Turning link between a floor robot's lift yoke and one removable mop. All heights are in mm above the floor, mop down.
- Below: the mop's hexagonal steel stem, 9.24 across corners, ends at 44.5. A magnet of 6 × 3 sits on it and must be held here.
- Above: the yoke, a plate from 60 to 62.6 with a 6.1 hole. It lifts the link by 9, and goes 3.5 further down after the mop has landed.
- Between them: a spring of up to 2.7 N on two stacked washers, 12 across, bores 6.0 and 6.2, 2 high in all. They bear on this part at 49.
- A gear hub below ends at 38.7. The link sinks up to 3.5 when the robot is picked up.
- It turns at 170 rpm while the yoke and spring stand still.
- Damp air, no oiling.
- Need: 100,000 a year.

This is a small turned-looking shape with a cup at one end and a neck at the other, lightly loaded but always rubbing. PA6 slides well when dry and is tough enough for a screw in a thin neck. It is moulded with a core from each end.

The cup is 13 across. Its round pocket of 9.5 takes the hexagon at any angle, with a flared mouth, and is only 2 deep, since the magnet does the holding. The magnet is glued in a 6.1 seat above it. The cup starts at 42.5, so it still clears the gear hub by 0.3 when it hangs 3.5 lower.

The 5.8 neck passes both washers and the yoke and ends flush with the yoke's top. A 2.9 screw with a wide washer closes it there: the yoke lifts by that washer, yet slides down the neck to press the spring.

The part in FreeCAD (millimetres):

```python
"""Mop holder."""

import math
import FreeCAD as App
import Part
from FreeCAD import Vector

DRAFT = 0.6
GLUE = 0.1
STEM_Z = 5.5
STEM_L = 39
YOKE_Z = 60
YOKE_T = 2.6
NECK_D = 5.8
HOLDER_Z = (42.5, 49)


def rod(d, a, b, draft=0):
    """A round pin from a to b."""
    way = b - a
    if draft:
        return Part.makeCone(d / 2, d / 2 - way.Length * math.tan(math.radians(draft)), way.Length, a, way)
    return Part.makeCylinder(d / 2, way.Length, a, way)


def boss(d, z0, z1, draft=DRAFT):
    return rod(d, Vector(0, 0, z0), Vector(0, 0, z1), draft)


def bore(shape, d, z0, z1, draft=0, lead=0):
    """A hole from its mouth at z0 to z1, with a lead-in chamfer."""
    mouth = Vector(0, 0, z0)
    shape = shape.cut(rod(d, mouth, Vector(0, 0, z1), draft))
    if lead:
        shape = shape.cut(rod(d + 2 * lead, mouth, Vector(0, 0, z0 + math.copysign(lead + 0.1, z1 - z0)), 45))
    return shape


def pilot(shape, screw, z0, z1, share=0.8):
    """A hole for a thread-forming screw; glass-filled nylon takes a larger share of the diameter."""
    return bore(shape, round(share * screw, 1), z0, z1, draft=DRAFT if abs(z1 - z0) > 6 else 0, lead=0.3)


# Holds the stem by its magnet, at any angle, and hangs in the yoke
low, top = HOLDER_Z
tip = STEM_Z + STEM_L
holder = boss(13, low, top).fuse(boss(NECK_D, top, YOKE_Z + YOKE_T)).removeSplitter()
holder = bore(holder, 9.5, low, tip, lead=0.6)
holder = bore(holder, 6 + GLUE, tip, tip + 3)
holder = pilot(holder, 2.9, YOKE_Z + YOKE_T, top)

result = holder
Part.show(result)
```
